Freshly cut tea shoots fall into a cup, 50 mm outside, that is open below. This part closes it and drops open over a basket.

Datum: the cup's axis and the level seat round its mouth, 46 to 56 mm across. A 1 mm rubber ring, 54 mm outside, is glued on top of the part and meets the seat.

The hinge is an M3 screw 34 mm from the axis and 8 mm below the seat, held in lugs with 16 mm between them. A torsion spring sits on its middle, 8 mm across and 8.1 mm long; one leg pushes up from 4 mm above the hinge line. It gives 54 N mm shut and about 110 at 55 degrees open.

To open it, a fixed 6 mm rod, crossing 10 mm below the hinge, pushes away from the cup. The lift's height may vary by a few millimetres.

The part must be food-safe and washable. Ten a year.

Disc, hinge lugs and trip tab in one piece would need a mould or much milling. At ten a year I print it in resin and seal it with food-grade paint.

The disc is 55 mm across, enough to carry the rubber ring. Its underside rests on the spring's leg, 4 mm above the hinge line. With 1 mm of rubber on top, that leaves 3 mm of thickness below the seat.

Two lugs, 3.2 mm thick, stand 9 mm apart. The spring fits between them with 0.9 mm to spare, and they leave 0.3 mm to the outer lugs on each side. Their 3.4 mm bore turns freely on the M3 screw.

The tab hangs under the spring and reaches 25 mm below the hinge, so the rod still finds it when the lift is a few millimetres off. It is 15.4 mm wide and 3 mm thick. The spring's 110 N mm bends it with 110 / (15.4 x 3² / 6) = 5 MPa, little for a printed resin.

The part in CadQuery (millimetres):

```python
"""Lid, drawn shut. Z runs up the cup's axis; the seat is at z = 128, not at 0, and the hinge lies toward +x."""

import cadquery as cq

CUP_D = 50
SEAT_H = 128
GASKET_T = 1
LID_T = 3
LID_PAD = 30
COIL_R = 3.5
WIRE = 1
LID_LUGS = (4.5, 7.7)
HINGE_R = 4
HINGE_U, HINGE_H = LID_PAD + COIL_R + WIRE / 2, SEAT_H - GASKET_T - LID_T - COIL_R - WIRE / 2

top = SEAT_H - GASKET_T
lid = (
    cq.Workplane("XZ")
    .polyline([(0, top - LID_T), (CUP_D / 2 + 1.5, top - LID_T), (CUP_D / 2 + 2.5, top - LID_T + 1), (CUP_D / 2 + 2.5, top), (0, top)])
    .close()
    .revolve(360, (0, 0, 0), (0, 1, 0))
)

for y in (-LID_LUGS[0], LID_LUGS[1]):
    plane = cq.Workplane("XZ", origin=(0, y, 0))
    lug = (
        plane
        .polyline([(22, top - 1), (22, top - LID_T), (HINGE_U - 1.5, HINGE_H - 6), (HINGE_U + 1.5, HINGE_H - 6), (HINGE_U + 1.5, HINGE_H), (HINGE_U, HINGE_H + 4), (HINGE_U - 4, top - 1)])
        .close()
        .extrude(LID_LUGS[1] - LID_LUGS[0])
    )
    eye = plane.center(HINGE_U, HINGE_H).circle(HINGE_R).extrude(LID_LUGS[1] - LID_LUGS[0])
    lid = lid.union(lug.union(eye))

# trip tab
tab = (
    cq.Workplane("XY", origin=(HINGE_U, 0, HINGE_H - 25))
    .rect(3, 2 * LID_LUGS[1])
    .extrude(25 - COIL_R - WIRE)
)
pin_hole = (
    cq.Workplane("XZ", origin=(HINGE_U, LID_LUGS[1], HINGE_H))
    .circle(3.4 / 2)
    .extrude(2 * LID_LUGS[1])
)

result = lid.union(tab).cut(pin_hole)
```
